The liquid tank of a spraying drone drains through a neck in its floor. This part closes the neck and carries the shut-off cock.

Datum: the neck's end face, on its axis, pointing down.
- Neck: 50 mm across, 22 mm long, 30 mm opening, with a 3 mm blend at its foot.
- Its outside thread is a rounded bead 1.6 mm high, 1.2 mm wide at its crest before rounding, with 15° flanks, 4 mm pitch, 1.75 turns, starting 6 mm from the foot.
- Flat rubber gasket: 50.8 mm outside, 30 mm inside, 2 mm thick, 1.6 mm when squeezed. It must stay in this part when the part is taken off.
- Cock: G1/4 thread 7 mm long, on the axis, under a 17 mm hexagon.
- Undone by hand for cleaning; the cock's hose may be tugged.
- Pesticides and fertiliser, under 0.02 bar.
- 200 a year.

All its features are round about one axis, and 200 a year don't pay for a mould with an unscrewing core. So it is turned from acetal bar, which cuts cleanly and stands up to most farm chemicals.

The cap is 60 mm across and 19 mm deep inside. With the gasket squeezed, its rim stops 4.6 mm short of the neck's foot, clear of the blend.

The thread's groove has 0.3 mm of play over the crest of the moulded bead, whose size will vary, and 0.23 mm at each flank. About 3 mm of wall remains outside it. Both ends of the thread are chamfered at 45° to below its root, so that no feather edge is left to break off into the liquid. A 5 mm relief gives the tool room to run out.

Between the relief and the roof is a seat of 50.6 mm, 0.2 mm under the gasket's size, which holds the gasket in place.

The roof is 15 mm thick, so the cock's 7 mm thread has full depth. The port runs straight through it.

A smooth outside would give a wet glove nothing to grip, so the cap couldn't be relied on to come undone by hand, and turning it by the cock might unscrew the cock instead. So a straight knurl of 1.6 mm pitch runs round the roof, where the cap is solid. Its 118 grooves are cut on the lathe, 0.7 mm deep at 90°. That leaves ridges 0.2 mm wide, and the cap stays 60 mm across.

CAD program (CadQuery, mm):

```python
"""Sump cap."""

import math
import cadquery as cq

SUMP_D = 50
NECK_H = 22
NECK_PITCH, BEAD_H, BEAD_CREST, BEAD_FLANK, BEAD_PLAY = 4, 1.6, 1.2, 15, 0.3  # a trapezoid
BEAD_FROM = 6
BEAD_START = 45
GASKET_T, GASKET_SET = 2, 1.6  # free and squeezed
CAP_DEEP, CAP_RELIEF = 19, 5  # depth inside the cap, and length of the thread's relief
CAP_CHAMFER = BEAD_H + 0.1  # both ends of a cap's thread are chamfered to below its root, so that they leave no feather edge
SUMP_CAP_D, SUMP_CAP_ROOF = 60, 15
KNURL_PITCH, KNURL_DEPTH = 1.6, 0.7  # straight, with 90 degree grooves
PORT_D = 13.16


def half_section(points):
    """A closed outline of (diameter, z) points, to be revolved about z."""
    return cq.Workplane("XZ").polyline([(d / 2, z) for d, z in points]).close()


def bead(d, turns, play):
    """The groove in the cap, with play, for the thread round a neck of diameter d; it rises from z = 0."""
    crest, root, slope = d / 2 + BEAD_H + play, d / 2 - 0.2, math.tan(math.radians(BEAD_FLANK))
    narrow = (BEAD_CREST + play) / 2
    wide = narrow + (crest - root) * slope
    helix = cq.Wire.makeHelix(NECK_PITCH, turns * NECK_PITCH, d / 2)
    return (
        cq.Workplane("XZ")
        .polyline([(root, -wide), (crest, -narrow), (crest, narrow), (root, wide)])
        .close()
        .sweep(cq.Workplane(obj=helix), isFrenet=True)
    )


def cap_outside(d, height, roof):
    """A screw cap's outside; z = 0 is the inside of its roof, and it opens toward -z."""
    return [(d - 1.5, roof - height), (d, roof - height + 0.75), (d, roof - 2), (d - 4, roof)]


CAP_BEAD_Z = BEAD_FROM - NECK_H - GASKET_SET  # where the neck's thread begins in a cap that is done up


def cap_bore(neck_d):
    """A tank cap's inside before its thread is cut, from the rim to the gasket's seat."""
    core, thread_to = neck_d + 2 * BEAD_PLAY, -GASKET_T - CAP_RELIEF
    root = core + 2 * CAP_CHAMFER
    return [(root, -CAP_DEEP), (core, CAP_CHAMFER - CAP_DEEP), (core, thread_to - CAP_CHAMFER), (root, thread_to), (root, -GASKET_T), (core, -GASKET_T), (core, 0)]


d = SUMP_CAP_D
roof = SUMP_CAP_ROOF
neck_d = SUMP_D
port_d = PORT_D

cap = half_section(
    [*cap_bore(neck_d)[::-1], *cap_outside(d, CAP_DEEP + roof, roof), (port_d, roof), (port_d, 0)]
).revolve(360, (0, 0), (0, 1))

grooves = round(math.pi * d / KNURL_PITCH)  # each groove is cut by the corner of a square
knurl = (  # knurl round the roof, which runs out through its chamfer
    cq.Workplane("XY")
    .polarArray(d / 2, 180 / grooves, 360, grooves)
    .polygon(4, 2 * KNURL_DEPTH)
    .extrude(roof)
)
cap = cap.cut(knurl)

groove = bead(neck_d, 1, BEAD_PLAY).rotate((0, 0, 0), (0, 0, 1), BEAD_START)
for turn in range(-1, 3):
    cap = cap.cut(groove.translate((0, 0, CAP_BEAD_Z + turn * NECK_PITCH)))

result = cap
```
